- Protects the wooden firewall of a drone from its petrol engine. The silencer beside it reaches 220 °C, and a fuel fire must be held back long enough to land.
- Datum: crankshaft axis.
- It lies flat on the firewall's front. The nacelle round it is 138 mm wide outside, 69 mm high above the axis and 50 mm below.
- The nacelle's lower half has an inner lip that reaches 3.2 mm in from the outer surface.
- Below the nacelle the firewall goes on as a leg, 52 mm wide, into the hollow pylon, which is 62 mm wide inside. A floor there, 58 mm below the axis, catches spilt petrol.
- Four rubber engine mounts, 16 mm across, press on it; their M5 studs pass through on 70 × 60 mm.
- Other openings in the firewall: 44 × 42 mm for the carburettor, which is 24 mm across, its throttle lever and a 2.4 mm lead from the ignition to the crankcase, centred 6 mm up; 7 mm for the 5 mm ignition lead, 56 mm up; two for M3 screws, 12 mm to each side and 28 mm down.
- 12 aircraft a year.

Heat and flame decide the material. Aluminium of this thickness would melt in a petrol fire; stainless steel 304 stays whole and doesn't rust.

The firewall behind gives all the stiffness, so 0.3 mm is enough. The sheet weighs about 28 g. It is bonded on, and the four engine mounts clamp it as well, so it stays in place if heat destroys the adhesive.

The outline follows the nacelle 4.5 mm inside its surface. This clears the lip by about 1.3 mm, so the sheet goes in flat without notches. A narrow rim of wood stays bare.

At the leg the sheet has a tongue, 60 mm wide, down to 57 mm below the axis. Without it the sheet ends 45 mm below the axis, and leaves 13 mm of wood bare just above the floor where petrol collects. Flames can then also pass the leg through a gap of 5 mm on each side. The tongue covers all but 1 mm of the wood and of each gap. Fireproof sealant along its edges closes the rest, once the firewall stands in the pylon. Petrol spilt ahead of the sheet can then no longer run back past the leg to the pylon's drain. The pylon's designer is asked to add a second drain, 5 mm across, just ahead of the sheet and level with the floor, on the side away from the silencer.

But for the ignition lead's hole and two added for a cloth, all the openings are the same in sheet and firewall: 5.5 mm for the studs, 3.4 mm for the M3 screws. They are cut in the same pass as the outline. Laser cutting suits this: no tool is needed, and so thin a sheet isn't bent by cutting forces.

A silica cloth, 50 × 80 mm, lies on the sheet's front over the window. Without it the window stays open by 10 mm on each side of the carburettor and 15 mm above it, and flames pass through to the firewall's bare back. The two M3 screws below the window hold the cloth, and two more above it, 12 mm to each side and 40 mm up. The sheet has the holes for these; the firewall's designer is asked to add the same two, 3.4 mm across. The cloth has a 24 mm hole for the carburettor, and slits that let the throttle lever and the crankcase's lead through. It laps only 3 mm over the window's sides, so fireproof sealant sticks it to the sheet there. Sealant also closes the slits once the engine is in. The throttle lever then swings behind the firewall, 8 mm clear of the cloth, so the sealant doesn't hold it.

The hole for the ignition lead is 10 mm in the sheet, and 7 mm in the firewall. At 7 mm the thin steel edge can chafe the lead while the engine shakes, and the spark then jumps to the sheet. At 10 mm the lead can touch the wood, but not the steel. Fireproof sealant fills the space round it.

The model, in CadQuery:

```python
"""Fire shield."""

import math
import cadquery as cq

# station, then half width, height and depth
NACELLE = ((378, 51, 27, 7), (450, 59, 45, 19), (560, 67, 64, 40), (620, 69, 69, 50), (700, 69, 71, 54), (770, 66, 64, 55), (806, 63, 59, 53))
FULL_TOP, FULL_BOTTOM = 4.2, 4
FIREWALL_Y = 618
FIREWALL_T = 6
SHIELD_T = 0.3
MOUNT_HOLES = (70, 60)
CARB_WINDOW = (44, 42, 6)
BRACKET_SCREWS = ((-12, -28), (12, -28))
CLOTH_SCREWS = ((-12, 40), (12, 40))  # with the two below they hold a silica cloth over the window
SPARK_WAY_Z = 56
SPARK_HOLE = 10  # wider than the firewall's, so that the steel edge can't chafe the lead
TONGUE = (60, 57)  # width, and reach below the crankshaft, over the firewall's leg
ACROSS = "XZ"  # frames lie across the fuselage


def blend(rows, at):
    """The sizes at one station, on curves through the rows that never overshoot them."""
    k = min(max(sum(r[0] <= at for r in rows) - 1, 0), len(rows) - 2)
    rates = [[(q - p) / (b[0] - a[0]) for p, q in zip(a[1:], b[1:])] for a, b in zip(rows, rows[1:])]
    slopes = [rates[0], *([2 * p * q / (p + q) if p * q > 0 else 0 for p, q in zip(a, b)] for a, b in zip(rates, rates[1:])), rates[-1]]
    h = rows[k + 1][0] - rows[k][0]
    t = (at - rows[k][0]) / h
    return [(1 + 2 * t) * (1 - t) ** 2 * a + t * (1 - t) ** 2 * h * p + t * t * (3 - 2 * t) * b + t * t * (t - 1) * h * q
            for a, b, p, q in zip(rows[k][1:], rows[k + 1][1:], slopes[k], slopes[k + 1])]


def unit_arch(full, count=16):
    """Evenly spaced points on half a superellipse, and their spacing."""
    turns = [k * math.pi / 800 for k in range(801)]
    fine = [(math.copysign(abs(math.cos(t)) ** (2 / full), math.cos(t)), abs(math.sin(t)) ** (2 / full)) for t in turns]
    run = [0]
    for a, b in zip(fine, fine[1:]):
        run.append(run[-1] + math.dist(a, b))
    points = []
    for k in range(1, count):
        s = run[-1] * k / count
        i = sum(r <= s for r in run) - 1
        points.append([p + (q - p) * (s - run[i]) / (run[i + 1] - run[i]) for p, q in zip(fine[i], fine[i + 1])])
    return [(1, 0), *points, (-1, 0)], run[-1] / count


def arch(wide, high, full):
    """Half a superellipse from wide over high to -wide."""
    points, pitch = unit_arch(full)
    return cq.Edge.makeSpline(
        [cq.Vector(wide * u, high * v, 0) for u, v in points],
        tangents=[cq.Vector(0, high * pitch, 0), cq.Vector(0, -high * pitch, 0)],
        parameters=[float(k) for k in range(len(points))],
        scale=False,
    )


def hull_sizes(rows, y, inset=0.0):
    """Half width, height and depth at y, that far inside the paint."""
    sizes, ahead = blend(rows, y), blend(rows, y + 1)
    return [s - inset * math.hypot(1, a - s) for s, a in zip(sizes, ahead)]


def frame_outline(rows, y, inset, thick):
    """The room inside a hull at a frame, from the smaller of its two faces."""
    at = min((y - thick / 2, y + thick / 2), key=lambda v: sum(hull_sizes(rows, v)))
    w, top, bottom = hull_sizes(rows, at, inset)
    return cq.Wire.assembleEdges([arch(w, top, FULL_TOP), arch(-w, -bottom, FULL_BOTTOM)])


outline = (
    cq.Sketch()
    .face(frame_outline(NACELLE, FIREWALL_Y + FIREWALL_T / 2, 4.5, FIREWALL_T))
    .push([(0, -TONGUE[1] / 2)])
    .rect(*TONGUE)
    .reset()
    .clean()
)

window = (
    cq.Workplane(ACROSS)
    .center(0, CARB_WINDOW[2])
    .rect(*CARB_WINDOW[:2])
    .extrude(-SHIELD_T)
    .edges("|Y")
    .fillet(6)
)

holes = (
    cq.Workplane(ACROSS)
    .rarray(*MOUNT_HOLES, 2, 2)
    .circle(2.75)
    .extrude(-SHIELD_T)
)

screws = (
    cq.Workplane(ACROSS)
    .pushPoints([*BRACKET_SCREWS, *CLOTH_SCREWS])
    .circle(1.7)
    .extrude(-SHIELD_T)
)

# for the sparking plug's lead
spark_way = (
    cq.Workplane(ACROSS)
    .center(0, SPARK_WAY_Z)
    .circle(SPARK_HOLE / 2)
    .extrude(-SHIELD_T)
)

shield = (
    cq.Workplane(ACROSS)
    .placeSketch(outline)
    .extrude(-SHIELD_T)
    .cut(window)
    .cut(holes)
    .cut(screws)
    .cut(spark_way)
)

result = shield
```
